A cam that shuts and opens two hot sealing jaws, once for each sachet. Origin: shaft axis, at the rollers' lower edge; mm.

- Shaft: vertical, 20 in diameter, 16.5 turns a minute. Half a turn makes one sachet.
- Key: 6 wide, 25 long, its top 12.5 from the axis. It lies from 15.5 below the origin to 9.5 above.
- Followers: two rollers, 26 in diameter and 12 wide, on opposite sides. A spring holds them against the cam.
- Jaws shut: both roller centres 64 from the axis, for at least 0.3 s.
- Jaws open: both centres 41 from the axis. They are open when the key points at right angles to the line between the rollers.
- Load: 507 N on each roller while shut, besides the return spring.
- Room: 2 below the rollers, the arms' ends come within 31 of the axis.
- Greased monthly; 300 a year.

Two jaw cycles a turn call for two equal lobes, and opposite rollers call for a cam that is the same on both sides. The lobes are arcs of radius 64 - 13 = 51. Between them lie two flats, 28 from the axis, which let the rollers in by 23 mm.

Shoulders of 17 mm radius join flat and arc, so the rollers climb without a step. About 38 degrees of each arc remains, and at 99 degrees a second the jaws stay shut for 0.38 s.

The cam is turned from C45, its keyway broached and its flats milled. Contact pressure peaks where shoulder meets arc: 0.418 x √(507 x 210,000 / 12 x (1/13 + 1/17)), about 460 MPa, so the track is hardened.

The track is 12 thick, like the rollers. A hub 40 across and 18 long goes down between the arms, 11 mm clear of them, and makes the bore 30 long, enough to cover the key. An M6 set screw in the hub presses on the key.

The model, in OpenSCAD:

```openscad
// Jaw cam.

$fn = 180;

PIVOT_Y = 64;
CAM_D = 20;
CAM_T = 12;
CAM_HUB = 18;
CAM_HUB_D = 40;
ROLLER_D = 26;
KEY_W = 6;
KEYWAY_R = 0.5;
CAM_KEYWAY = 12.8;
CAM_R = PIVOT_Y - ROLLER_D / 2;  // the shut arms are parallel
JAW_LIFT = 23;

lift = JAW_LIFT;
shoulder = 17;
eps = 0.01;

// A disc with two flats, its corners rounded to the shoulder radius.
module outline() {
    offset(r = shoulder)
        intersection() {
            circle(CAM_R - shoulder);
            square([3 * CAM_R, 2 * (CAM_R - lift - shoulder)], center = true);
        }
}

// The hub hangs below the plate, with a chamfer at its root.
module hub() {
    rotate_extrude()
        polygon([
            [0, -CAM_HUB],
            [CAM_HUB_D / 2, -CAM_HUB],
            [CAM_HUB_D / 2, -1.5],
            [(CAM_HUB_D + 3) / 2, 0],
            [(CAM_HUB_D + 3) / 2, 1],
            [0, 1]
        ]);
}

// A rectangle with round corners, centred.
module pad(length, width, height, radius) {
    linear_extrude(height)
        offset(r = radius)
            square([length - 2 * radius, width - 2 * radius], center = true);
}

difference() {
    union() {
        linear_extrude(CAM_T) outline();
        hub();
    }

    // bore and keyway
    translate([0, 0, -CAM_HUB - eps])
        cylinder(d = CAM_D, h = CAM_HUB + CAM_T + 2 * eps);
    translate([CAM_KEYWAY / 2, 0, -CAM_HUB - eps])
        pad(CAM_KEYWAY, KEY_W, CAM_HUB + CAM_T + 2 * eps, KEYWAY_R);

    // set screw, into the keyway
    translate([CAM_HUB_D / 2 + eps, 0, -CAM_HUB / 2])
        rotate([0, -90, 0])
            cylinder(d = 6, h = 10 + eps);
}
```
